The left handle of a toy's remote gets a front cover of its own in a second colour. Datum: the remote's middle, z out of its face, the shells' seam at z 0.

The rear shell's outline at the seam runs through (-58.3,-4) (-59.8,-20) (-59,-34) (-55.3,-44) (-48.3,-47.6) (-41,-44) (-36.2,-37.4) (-31,-32.7). Its rim lies at z -0.1, so that the screw bosses seat first. The front shell, 1.3 mm thick with its face at z 10, ends 0.1 mm short of the line through (-57.5,-4.3) (-52.8,-8.3) (-49.4,-15) (-46.8,-23) (-41,-29) (-34.5,-31.9). The joint must look flush.

Inside the rear shell, posts end at z -1 at (-49.5,-36) and (-53.5,-20). Each has a 2.5 mm hole and a screw, 2.2 x 8 mm, thread-forming, whose head sits at z -2.5. Two locating tabs, flat and 3 mm wide, rise 1.5 mm above the seam, 1.7 mm inside the outline at (-59,-34) and (-41,-44).

It is held in the palm and may fall 1 m with the 120 g remote. 100,000 a year.

Flush joints on two sides settle most of the outside. The skin rises to z 10 like the front shell and rolls in by up to about 8 mm from the outline, which also gives the palm a round edge.

The cover is ABS, injection moulded in black, so the second colour needs no paint. The wall is 1.3 mm, the same as its neighbour's. At the seam it clears the middle of the locating tabs by nearly 0.4 mm, but it leans in by about 0.13 mm up to their tips, and curves in toward the corners of their flat faces. That leaves about 0.15 mm at the tab at (-59,-34), and only some 0.03 mm at one corner of the tab at (-41,-44), where the usual spread of mouldings would make them touch. Before the mould is cut, the inside of the wall needs a relief at that tab, 0.2 mm deep and 4 mm wide, from the rim up to z 2.

Two bosses, about 4.3 mm across, reach 1 mm below the seam and land on the rear shell's posts. The screws come from behind, so none shows on the front. Their pilot holes of 1.7 mm run up to z 6.5, and the screw's tip stops at z 5.5.

The mould parts at the seam, and along the middle of the skin where the cover meets the front shell.

CAD program (FreeCAD, mm):

```python
"""Left grip cover."""

import math
import FreeCAD as App
import Part
from FreeCAD import Vector

DRAFT = 0.75
GAP = 0.1  # the bosses are cut out of the room from this far below its open end
R_WALL = 1.3
R_FACE = 10
R_PLAN = [(0, 29.5, 4), (12, 29.6, 4), (22, 30.6, 4), (32, 32.2, 5), (40, 30.6, 6), (46, 26, 7), (50.5, 19.3, 7.5), (55, 8, 8), (58.3, -4, 8.5), (59.8, -20, 9), (59, -34, 9), (55.3, -44, 8),
          (48.3, -47.6, 8), (41, -44, 8), (36.2, -37.4, 6), (31, -32.7, 3.5), (24, -30.9, 3), (12, -29.8, 3), (0, -29.6, 3)]
GRIP_EDGE = [(61, -2), (57.5, -4.3), (52.8, -8.3), (49.4, -15), (46.8, -23), (41, -29), (34.5, -31.9), (29, -33)]
MOUND_TOP = 13
R_PILOT_R = 0.85
R_BOSS_R = 2.2
GRIP_SCREWS = [(49.5, -36), (53.5, -20)]


def taper(height, angle=DRAFT):
    return abs(height) * math.tan(math.radians(angle))


def polar(radius, angle):
    return radius * math.cos(math.radians(angle)), radius * math.sin(math.radians(angle))


def post(x, y, radius, free, root):
    """A drafted boss or core pin along z, with this radius at its free end."""
    high = abs(root - free)
    return Part.makeCone(radius, radius + taper(high), high, Vector(x, y, free), Vector(0, 0, root - free))


def outline(half, grow, z=0.0, start=0):
    """A closed curve through the points of its +x half and their mirror images, grown outward (by one size for each point)."""
    points = [Vector(p[0], p[1], z) for p in half] + [Vector(-p[0], p[1], z) for p in half[-2:0:-1]]
    grows = grow + grow[-2:0:-1]
    points, grows, steps, moved = points[start:] + points[:start], grows[start:] + grows[:start], [0.0], []
    for before, here, after, more in zip(points[-1:] + points, points, points[1:] + points[:1], grows):
        along = ((here - before).normalize() + (after - here).normalize()).normalize()
        moved.append(here + Vector(-along.y, along.x, 0) * more)
        steps.append(steps[-1] + (after - here).Length)
    curve = Part.BSplineCurve()
    curve.interpolate(Points=moved, PeriodicFlag=True, Parameters=steps)
    return Part.Wire([curve.toShape()])


def pillow(height, inset=0.0):
    """The remote's front or rear from the seam on, with its rolled edge, less inset all round."""
    rise, levels = abs(height) - inset, []
    for angle in range(0, 85, 12):
        roll, u = polar(1, angle)
        z = rise * u / math.sin(math.radians(84))
        levels.append(outline(R_PLAN, [-inset - taper(z, 1) - (p[2] - inset) * (1 - roll) for p in R_PLAN], math.copysign(z, height), -12))
    return Part.makeLoft(levels, True, False, False, 8)


def grip_zone():
    edge = [Vector(x, y, -1) for x, y in GRIP_EDGE]
    curve = Part.BSplineCurve()
    curve.interpolate(edge)
    sides = Part.makePolygon([edge[-1], Vector(edge[-1].x, -55, -1), Vector(65, -55, -1), Vector(65, edge[0].y, -1), edge[0]])
    return Part.Face(Part.Wire([curve.toShape()] + sides.Edges)).extrude(Vector(0, 0, MOUND_TOP + 2))


def make_grip_cover_right():
    room = pillow(R_FACE, R_WALL)
    for x, y in GRIP_SCREWS:
        room = room.cut(post(x, y, R_BOSS_R, -GAP, MOUND_TOP))
    bosses = [post(x, y, R_BOSS_R - 0.1, -1, 1) for x, y in GRIP_SCREWS]
    cover = pillow(R_FACE).common(grip_zone()).cut(room)
    cover = cover.multiFuse(bosses).removeSplitter()
    for x, y in GRIP_SCREWS:
        cover = cover.cut(Part.makeCylinder(R_PILOT_R, 7.5, Vector(x, y, -1)))
    return cover


result = make_grip_cover_right().mirror(Vector(0, 0, 0), Vector(1, 0, 0))
Part.show(result)
```
